The last belt of a rotary drive turns a hollow plate through this part.

Requirements, measured from the plate's rear hub face:
- Belt: 3GT profile, 3 mm pitch, 15 mm wide, starting 0.5 mm behind the face. The driving pinion has 16 teeth; the ratio is 3:1.
- Plate: a pilot of 15.97 mm, 5 mm long, round a 14 mm hollow shaft that carries on to the rear; four M4 threads on a 24 mm circle; a 4 mm steel pin, 12 mm from the axis and midway between two threads, that stands out 14 mm and also serves a homing switch.
- The hub face is 48 mm across and guides the belt's front edge.
- A disc turns past, 16 mm behind the face.
- Torque: 2.5 Nm lasting, 4 Nm at standstill, both ways.
- Yearly number: 1,000.

At 3:1 from 16 teeth it needs 48, a pitch circle of 48 × 3 / π = 45.8 mm. At 4 Nm the belt pulls 175 N. I saw it from 6061 bar that already has the belt's teeth, so turning, drilling and one milled slot finish it.

The width is 15.5 mm: the belt plus its 0.5 mm start, and 0.5 mm short of the passing disc. The bar has no flanges, and none are needed between hub face and disc.

A 36 mm recess leaves a 5.5 mm web. The M4 heads sink in it, and about 3.4 mm of rim stays under the tooth grooves. At 4 Nm each screw's share is 4 / 0.012 / 4 = 83 N, which the clamped face carries by friction.

The 16 mm bore centres the pulley. The pin only sets its angle, so it gets a radial slot of 4.03 × 5 mm; a second round hole would fight the pilot.

The part in CadQuery (millimetres):

```python
"""Output pulley. The plate's pilot centres it, and the homing pin clocks it in a radial slot."""

from math import acos, atan2, cos, degrees, dist, pi, radians, sin
import cadquery as cq

CLEARANCE_HOLE = {2.5: 2.9, 3: 3.4, 4: 4.5}
LEAD_IN, LONG_LEAD_IN = 0.3, 0.6
SLIDE = 0.03
PIN_TRAVEL = 1  # a pin that only clocks a piece lies in a slot so much longer than itself
PILOT_D = 16
PULLEY_M = 4
PULLEY_R = 12
TARGET_D = 4
TARGET_ANGLE = 180
PITCH, PITCH_LINE = 3, 0.381
TOOTH_H, TIP_R, FLANK_R, ROOT_R = 1.14, 0.85, 1.52, 0.25
BELT_WIDTH = 15
PINION_TEETH = 16
OUTPUT_TEETH = 48
TOOTH_PLAY = 0.01  # on each flank: 0.15 degrees of backlash at the plate in all
BELT_PLAY = 0.5
OUTPUT_WEB, OUTPUT_RECESS_D = 5.5, 36
JOURNAL_R, JOURNAL_ANGLE, ECCENTRIC, ECCENTRIC_ANGLE = 30.7, -45, 0.8, 53


def pitch_d(teeth):
    return teeth * PITCH / pi


def tip_d(teeth):
    return pitch_d(teeth) - 2 * PITCH_LINE


def polar(radius, angle):
    return radius * cos(radians(angle)), radius * sin(radians(angle))


def beside(place, radius, angle):
    return tuple(a + b for a, b in zip(place, polar(radius, angle)))


JOURNAL = polar(JOURNAL_R, JOURNAL_ANGLE)
STEP = beside(JOURNAL, ECCENTRIC, ECCENTRIC_ANGLE)
SECOND_PULLEYS = [((0, 0), OUTPUT_TEETH), (STEP, PINION_TEETH)]
PULLEY_HOLES = [polar(PULLEY_R, 45 + k * 90) for k in range(4)]
TARGET = polar(PULLEY_R, TARGET_ANGLE)
OUTPUT_W = BELT_WIDTH + BELT_PLAY


def span_angles(circles):
    """A loop runs anticlockwise round circles (centre, diameter): the way outward from the span that leaves each."""
    return [degrees(atan2(b[1] - a[1], b[0] - a[0]) - acos((d - e) / 2 / dist(a, b))) for (a, d), (b, e) in zip(circles, circles[1:] + circles[:1])]


def tooth(play=0):
    """A GT tooth with its root on the y axis, pointing to -x: a round tip, two flanks and two root fillets. With play, its groove."""
    tip, flank, root, drop = TIP_R + play, FLANK_R + play, ROOT_R, TOOTH_H - TIP_R
    lean = degrees(acos(drop / (flank - tip)))
    flank_centre, top = (0, -polar(flank - tip, lean)[1]), degrees(acos(root / (flank + root)))
    root_centre = beside(flank_centre, flank + root, 180 - top)
    half_w = root_centre[1]
    foot_mid, foot_end = beside(root_centre, root, -top / 2), beside(root_centre, root, -top)
    side_mid, side_end = beside(flank_centre, flank, 180 - (top + lean) / 2), beside(flank_centre, flank, 180 - lean)

    def opposite(point):
        return point[0], -point[1]

    return (
        cq.Workplane("XY")
        .moveTo(PITCH_LINE, -half_w)
        .lineTo(PITCH_LINE, half_w)
        .lineTo(0, half_w)
        .threePointArc(foot_mid, foot_end)
        .threePointArc(side_mid, side_end)
        .threePointArc((-drop - tip, 0), opposite(side_end))
        .threePointArc(opposite(side_mid), opposite(foot_end))
        .threePointArc(opposite(foot_mid), (0, -half_w))
        .close()
    )


# a groove lies where the belt runs onto the pulley
OUTPUT_TURN = span_angles([(centre, pitch_d(count)) for centre, count in SECOND_PULLEYS])[-1]


def grooves(teeth, width, first=0):
    """The grooves of a pulley; the first lies at that angle."""
    groove = tooth(TOOTH_PLAY).extrude(width).val()
    return (
        cq.Workplane("XY")
        .polarArray(tip_d(teeth) / 2, first, 360, teeth)
        .eachpoint(lambda place: groove.moved(place))
    )


def pin_slot(place, d, depth):
    """The slot for a pin that clocks a piece: close on its flanks, and long toward the plate's axis."""
    return (
        cq.Workplane("XY")
        .pushPoints([place])
        .slot2D(d + PIN_TRAVEL, d + SLIDE, degrees(atan2(place[1], place[0])))
        .extrude(depth)
    )


tip = tip_d(OUTPUT_TEETH)
pulley = (
    cq.Workplane("XZ")
    .polyline([
        (PILOT_D / 2 + LEAD_IN, 0),
        (tip / 2, 0),
        (tip / 2, OUTPUT_W - LONG_LEAD_IN),
        (tip / 2 - LONG_LEAD_IN, OUTPUT_W),
        (OUTPUT_RECESS_D / 2, OUTPUT_W),
        (OUTPUT_RECESS_D / 2, OUTPUT_WEB),
        (PILOT_D / 2, OUTPUT_WEB),
        (PILOT_D / 2, LEAD_IN),
    ])
    .close()
    .revolve(360, (0, 0), (0, 1))
    .cut(grooves(OUTPUT_TEETH, OUTPUT_W, OUTPUT_TURN))
    .cut(cq.Workplane("XY").pushPoints(PULLEY_HOLES).circle(CLEARANCE_HOLE[PULLEY_M] / 2).extrude(OUTPUT_WEB))
    .cut(pin_slot(TARGET, TARGET_D, OUTPUT_WEB))
)
slot_mouth = cq.selectors.BoxSelector(
    (TARGET[0] - TARGET_D, TARGET[1] - TARGET_D, -0.1),
    (TARGET[0] + TARGET_D, TARGET[1] + TARGET_D, 0.1),
)
result = pulley.edges(slot_mouth).chamfer(LEAD_IN)
```
